- Holds down the rear end of a foam hatch on top of a drone's body; magnets hold the front.
- The hatch's rear edge is the datum. Ahead of it the hatch has a solid foam end block, 21.6 mm long, open to work from below.
- Behind the edge, after a gap of 0.4 mm, the body's foam skin has a flat underside, 34.1 mm above the deck that the hatch sits on.
- To open, the hatch's front is tilted up 5°, then the hatch is drawn 15 mm forward.
- Suction in fast flight lifts the whole hatch with up to 16 N; half of that comes here.
- Opened at every battery change, outdoors, often by feel. 300 a year.

Only 8 N pulls here, but it presses on foam, so the tongue has to be broad rather than strong. I cut it from 3 mm birch plywood, 30 mm wide and 34 mm long.

Of this, 21.6 mm is glued into the hatch's end block, over its full length. The other 12.4 mm crosses the gap and reaches under the body's skin, and the hatch's 15 mm of forward travel still frees it. With its top 34 mm above the deck it has 0.1 mm of play, so the hatch does not rattle up and down.

At the hatch's edge the bending stress is 8 N x 12.4 mm / 45 mm³ = 2.2 MPa, which plywood hardly notices. The free end narrows from 30 to 22 mm and its corners are rounded, so that it finds its way under the skin by feel. A laser cuts the flat outline without a tool.

CAD program (CadQuery, mm):

```python
"""Hatch tongue. y points aft from its free end, so the hatch's rear edge is at y = -12.4; z points up from its underside."""

import cadquery as cq

TONGUE = (30, 34)
TONGUE_OUT = 12
PLY = 3


def symmetric(half):
    return [*half, *((-u, v) for u, v in half[::-1])]


tongue = (
    cq.Workplane("XY")
    .polyline(symmetric([(TONGUE[0] / 2, -TONGUE[1]), (TONGUE[0] / 2, -TONGUE_OUT), (TONGUE[0] / 2 - 4, 0)]))
    .close()
    .extrude(PLY)
    .edges("|Z")
    .fillet(3)
)

result = tongue
```
